- Covers the actuator and wiring on a robot's wrist, and carries cameras and a lamp.
- Datum: the deck's centreline (right, seen from the front, is plus), front edge and underside.
- Deck: 142 wide, 242 long, 9.5 thick; M5 threads in both side edges, 52 and 211 back, 4.8 up.
- Contents: up to 82 high, with cables above.
- Front: a 16 mm rod at −47, 30 up, already fitted when the cover goes on. M4 threads at 17 and 61, 64 up, and at −49.5 and −6.5, 74 up. Camera lead at 39, 78 up.
- Left: M12 lamp stud, 41 back, 50 up.
- Right: an electronics box lies flat against the cover and shares its M5 screws. The M16 thread of the box's cable gland stands 4 mm out of it, 133 back, 66 up.
- Top: 1.1 kg camera, M5 at −64 and −36, 159 and 223 back; its lead at −50, 191 back. M5 at 30 and 46, 224 back.
- Rain. 40 yearly.

A light box with one open side and many holes suits sheet metal. I cut one blank of 1.9 mm 5052 by laser and bend it into a tray. The long walls lap the ends and the corners are welded shut, so rain meets no open seam on top.

Inside, the tray is 143 mm wide, which leaves 0.5 mm at each side of the deck, as at each end. At the deck's own 142 mm there would be no play for bending error and paint, and the welded corners can't spring, so the tray might not go over the deck. Four M5 screws draw the side walls against the deck's edges. The right pair, which also holds the electronics box, is tightened first: it pulls the whole tray over by 0.5 mm, so that wall stays flat under the stiff box. The left pair then draws its wall in by 1 mm; the thin sheet bends that far between the corners. The tray is 97.7 mm deep, which leaves 14 mm over the contents for cables.

The rod is there first, so its opening runs out through the lower edge as a notch 18 mm wide. The cover drops over it with 1 mm to spare on each side; once the screws have pulled the tray over, 0.5 mm is left on the rod's right.

The gland's thread passes a 30 mm hole without touching, and the electronics box covers that hole. Leads have 13 mm holes. Holes near the bends are drilled after bending, because the bend would pull them out of shape.

The part in OpenSCAD (millimetres):

```openscad
// Wrist cover. Lies on its back: x to the left, y rearward (the deck's front edge is at -376), z down from the top, which is 98 above the deck's underside.
// The constants give x to the right, and heights from 50 below the deck's underside.

$fn = 96;
eps = 0.01;

THIN = 1.9;
BAR = 9.53;
CLEAR_4 = 4.5;
CLEAR_5 = 5.5;
FORE_TUBE = 100;
WRIST_DECK_X = 71;
WRIST_DECK_Y = [-376, -134];
WRIST_TOP = 148;
WRIST_DECK_Z = FORE_TUBE / 2 + BAR;
WRIST_COVER_BOLTS = [for (y = [-324, -165]) [y, WRIST_DECK_Z - BAR / 2]];
ACTUATOR_AT = [-47, 80];
BOARD_BOX_X = WRIST_DECK_X + THIN + 0.5;  // the side walls' outer face; the 0.5 lets the tray go over the deck
WRIST_WAY = [-243, 116];
HOOD_AT = [39, 128];
HOOD_BOLTS = [for (x = [-22, 22]) [x, -14]];
LAMP_AT = [-335, 100];
FRONT_PAD_AT = [-28, 124];
FRONT_PAD_BOLTS = [for (x = [-21.5, 21.5]) [x, 0]];
ARM_CAMERA_AT = [-86, -185];
ARM_CAMERA_BOLTS = [for (x = [36 - 14, 36 + 14], y = [-32, 32]) [x, y]];
ARM_CAMERA_WAY = [36, 0];
COVER_BLOCK_AT = [38, -152];
COVER_BLOCK_BOLTS = [for (x = [-8, 8]) [x, 0]];

front = WRIST_DECK_Y[0] - THIN - 0.5;
back = WRIST_DECK_Y[1] + THIN + 0.5;

// A hole from the face at z = 0 down into the sheet.
module drilled(d, depth = THIN) {
    translate([0, 0, -depth - eps])
        cylinder(d = d, h = depth + 2 * eps);
}

module block(xs, ys, zs) {
    translate([xs[0], ys[0], zs[0]])
        cube([xs[1] - xs[0], ys[1] - ys[0], zs[1] - zs[0]]);
}

// A rectangle whose two lower corners are rounded.
module trough(us, vs, r) {
    hull() {
        for (u = [us[0] + r, us[1] - r])
            translate([u, vs[0] + r]) circle(r);
        translate([us[0], vs[0] + r])
            square([us[1] - us[0], vs[1] - vs[0] - r]);
    }
}

// The section of sheet bent up at both ends; the inside radius is 1.25 t.
module folded(us, height, t) {
    difference() {
        trough(us, [0, height], 2.25 * t);
        trough([us[0] + t, us[1] - t], [t, height + 1], 1.25 * t);
    }
}

// A tray folded from one blank; the long walls lap the ends, and the corners are welded shut.
module tray(xs, ys, height, t) {
    bend = 2.25 * t;
    translate([0, ys[1] - bend, 0])
        rotate([90, 0, 0])
            linear_extrude(ys[1] - ys[0] - 2 * bend)
                folded(xs, height, t);
    translate([xs[0] + bend, 0, 0])
        rotate([90, 0, 90])
            linear_extrude(xs[1] - xs[0] - 2 * bend)
                folded(ys, height, t);
    for (x = [xs[0], xs[1] - t])
        block([x, x + t], ys, [bend, height]);
    for (y = [ys[0], ys[1] - t])
        block([xs[0] + t + 0.5, xs[1] - t - 0.5], [y, y + t], [bend, height]);
}

difference() {
    tray([-BOARD_BOX_X, BOARD_BOX_X], [front, back], WRIST_TOP - FORE_TUBE / 2 - 0.3, THIN);

    // side walls
    for (p = WRIST_COVER_BOLTS)
        translate([BOARD_BOX_X, p[0], WRIST_TOP - p[1]])
            rotate([0, 90, 0]) drilled(CLEAR_5, 2 * BOARD_BOX_X);
    translate([BOARD_BOX_X, LAMP_AT[0], WRIST_TOP - LAMP_AT[1]])
        rotate([0, 90, 0]) drilled(12.5);
    translate([-BOARD_BOX_X, WRIST_WAY[0], WRIST_TOP - WRIST_WAY[1]])
        rotate([0, -90, 0]) drilled(30);

    // front wall
    for (p = HOOD_BOLTS)
        translate([-HOOD_AT[0] + p[0], front, WRIST_TOP - HOOD_AT[1] - p[1]])
            rotate([90, 0, 0]) drilled(CLEAR_4);
    for (p = FRONT_PAD_BOLTS)
        translate([-FRONT_PAD_AT[0] + p[0], front, WRIST_TOP - FRONT_PAD_AT[1] - p[1]])
            rotate([90, 0, 0]) drilled(CLEAR_4);
    translate([-HOOD_AT[0], front, WRIST_TOP - HOOD_AT[1]])
        rotate([90, 0, 0]) drilled(13);
    translate([-ACTUATOR_AT[0], front, WRIST_TOP - (ACTUATOR_AT[1] - 20)])
        rotate([90, 0, 0])
            hull()
                for (v = [-20, 20])
                    translate([0, v, 0]) drilled(18);

    // top
    for (p = ARM_CAMERA_BOLTS)
        translate([-ARM_CAMERA_AT[0] - p[0], ARM_CAMERA_AT[1] + p[1], 0])
            rotate([180, 0, 0]) drilled(CLEAR_5);
    for (p = COVER_BLOCK_BOLTS)
        translate([-COVER_BLOCK_AT[0] - p[0], COVER_BLOCK_AT[1] + p[1], 0])
            rotate([180, 0, 0]) drilled(CLEAR_5);
    translate([-ARM_CAMERA_AT[0] - ARM_CAMERA_WAY[0], ARM_CAMERA_AT[1] + ARM_CAMERA_WAY[1], 0])
        rotate([180, 0, 0]) drilled(13);
}
```
